- Closes the tube of a motor brush from outside, and holds the brush's contact plate down. Staff remove it with a coin or screwdriver to check the brush.
- Datum: the brass guide's outer end, on which the plate lies. The plate is 19 × 11 × 0.8 mm and must be clamped there, against a 5 N spring, to carry current.
- Tube: thread M24 × 1.5 from 0 to 6.9 mm above the datum. Then comes a seat of 31 mm diameter for an O-ring of 25 × 2.5 mm. The tube's top is at 8.5 mm.
- Two screw heads on the tube come within 17.9 mm of the cap's axis.
- The plate is live at 90 V DC, and the cap can be touched.
- IP56; hosed daily with acid and caustic.
- Yearly need: 6,000, two for each motor.

A metal cap would be live, since it presses on the contact plate. Phenolic insulates, keeps its shape under steady clamping, and takes its thread in the mould. Its life in the plants' caustic is still to be tested.

The cap must do two things with one turn: clamp the plate and seal. It therefore stops on the plate, and its head stays 0.4 mm above the tube. The O-ring then has 2.0 mm of height for its 2.5 mm cord, a squeeze of 20 %. If the head met the tube first, the plate could stay loose and spark.

- **Head:** 34 mm across. It covers the 31 mm seat and clears the screw heads by 0.9 mm.
- **Thread:** 6.1 mm engaged, four turns.
- **Hollow:** about 14 mm wide from below. The rim round it presses on the plate's two ends, and the walls stay near 5 mm, so that they cure evenly.
- **Slot:** 13 × 1.6 mm and 1.5 mm deep, with 3 mm of phenolic left under it.

The model, in OpenSCAD:

```openscad
// Brush cap.

$fn = 96;

GUIDE_R = 70;
PLATE = [19, 11, 0.8];
HOLDER_R = 78.5;
HOLDER_TOP = HOLDER_R - GUIDE_R;
CAP_D = 34;
CAP_T = 2.5;
CAP_SLOT = [13, 1.6, 1.5];
CAP_THREAD = [24, 1.5];
CAP_GAP = 0.4;  // the cap stops on the brush plate, and so clamps it on the guide
eps = 0.01;

module cap() {
    under = HOLDER_TOP + CAP_GAP;
    top = under + CAP_T;

    difference() {
        rotate_extrude()
            polygon([
                [0, top],
                [CAP_D / 2 - 0.1, top],
                [CAP_D / 2, under],
                [CAP_THREAD[0] / 2, under],
                [CAP_THREAD[0] / 2, PLATE[2]],
                [7, PLATE[2]],
                [6, under - 2],
                [0, under - 2]
            ]);

        translate([-CAP_SLOT[1] / 2, -CAP_SLOT[0] / 2, top - CAP_SLOT[2]])
            cube([CAP_SLOT[1], CAP_SLOT[0], CAP_SLOT[2] + eps]);
    }
}

cap();
```
